We need 300 pivot pins a year for a rocking lever inside an oil-filled gearbox.

Take the top of the cover's boss as zero. Below it the boss has an 18 mm bore, 24 mm deep. Above it lies the lever, 29 mm thick round the pin, with a bronze bush of 25 mm bore from 2 to 27 mm. On top of the lever is a recess, 33 mm across, from 29 to 33 mm. A cam's face sweeps past at 35 mm.

The lever rocks through 31° at every tool change. Its rollers stand above the bush, so they bend the pin with about 55 N m at the boss's face. The lever must not climb off the pin.

At assembly the lever and pin are already in place when the cover is lowered over the pin's lower end. After that, the pin can be reached only through a 9 mm hole in the bottom of the bore.

Bending decides the lower end. At its thinnest, a relief 17 mm across, the section modulus is 482 mm³, so 55 N m gives 114 MPa, modest for this steel. The bush needs a hard, smooth journal, so the pin is turned from 16MnCr5, case-hardened and ground.

The journal is 24.96 mm, leaving 0.04 mm in the bush. Its step down to the spigot rests on the boss. An M8 thread, 16 mm deep in the lower end, takes a screw through the 9 mm hole and pulls that step tight. The thread's core ends 3.5 mm short of the step, where the bending is greatest.

A 32 mm head keeps the lever down. It begins at 29.1 mm, so the lever has 0.1 mm of axial play, and ends at 33 mm, level with the lever's top and 2 mm under the cam. A relief below the head lets the wheel run out. The spigot has one too, against the step, 17 mm across and 2 mm long. Without it the wheel would leave a radius there, which catches on the edge of the bore and keeps the step off the boss. Its corners are rounded to 0.4 mm, so the upper one ends at 17.8 mm diameter, inside the 18 mm bore. A plain spigot, with a section modulus of 571 mm³, would see 96 MPa instead of 114. The thread's core ends 1.5 mm below this relief, so the section there is solid.

The spigot is 22 mm long, with a 2 mm chamfer to find the bore as the cover comes down.

The model, in build123d:

```python
"""Pivot pin, upright; the top of the cover's boss, the brief's zero, is at z = 54."""

import math
from build123d import *

LEVER_Z = (54, 87)
PIVOT_HEAD = 83
PITCHES = {4: 0.7, 5: 0.8, 6: 1, 8: 1.25, 10: 1.5, 12: 1.75}
RELIEF_D, RELIEF_L, RELIEF_R = 17, 2, 0.4  # lets the wheel run out at the spigot's step; its corners stay inside the 18 mm bore
PIVOT_PIN = [32, (17.98, LEVER_Z[0] - RELIEF_L, 2), (RELIEF_D, LEVER_Z[0]), (24.96, PIVOT_HEAD - 2), (24, PIVOT_HEAD + 0.1), (32, LEVER_Z[1])], None


def contour(steps, way=1):
    """(radius, z) along a stepped outside (way 1) or bore (way -1), its sharp corners chamfered."""
    points, z, steps = [], steps[0], steps[1:]
    for k, (d, end, *edge) in enumerate(steps):
        drops = [way * (d - steps[n][0]) / 2 if 0 <= n < len(steps) else 9 for n in (k - 1, k + 1)]
        first, last = [min(edge[0] if edge else 0.5, drop) if drop > 0.45 else 0 for drop in drops]
        points += [(d / 2 - way * first, z), (d / 2, z + first), (d / 2, end - last), (d / 2 - way * last, end)]
        z = end
    return [p for k, p in enumerate(points) if k == 0 or math.dist(p, points[k - 1]) > 1e-6]


def revolved(points):
    with BuildPart() as body:
        with BuildSketch(Plane.XZ):
            Polygon(*points, align=None)
        revolve(axis=Axis.Z)
    return body.part


def solid_of(points):
    return revolved([(0, points[0][1]), *points, (0, points[-1][1])])


def turned(outside, bore=None):
    return solid_of(contour(outside)) - solid_of(contour(bore, -1)) if bore else solid_of(contour(outside))


def drill(d, deep):
    """A hole from z = 0 downward at each current location."""
    Cylinder(d / 2, deep, align=(Align.CENTER, Align.CENTER, Align.MAX), mode=Mode.SUBTRACT)


def tap(d, deep):
    drill(d, deep)
    drill(d - PITCHES[d], deep + 2 * PITCHES[d])


UNDER = Rot(180, 0, 0)

with BuildPart() as pin:
    add(turned(*PIVOT_PIN))
    fillet([e for e in pin.edges().filter_by(GeomType.CIRCLE) if abs(e.radius - RELIEF_D / 2) < 0.01], RELIEF_R)
    with Locations(Pos(0, 0, PIVOT_PIN[0][0]) * UNDER):
        tap(8, 16)

result = pin.part
```
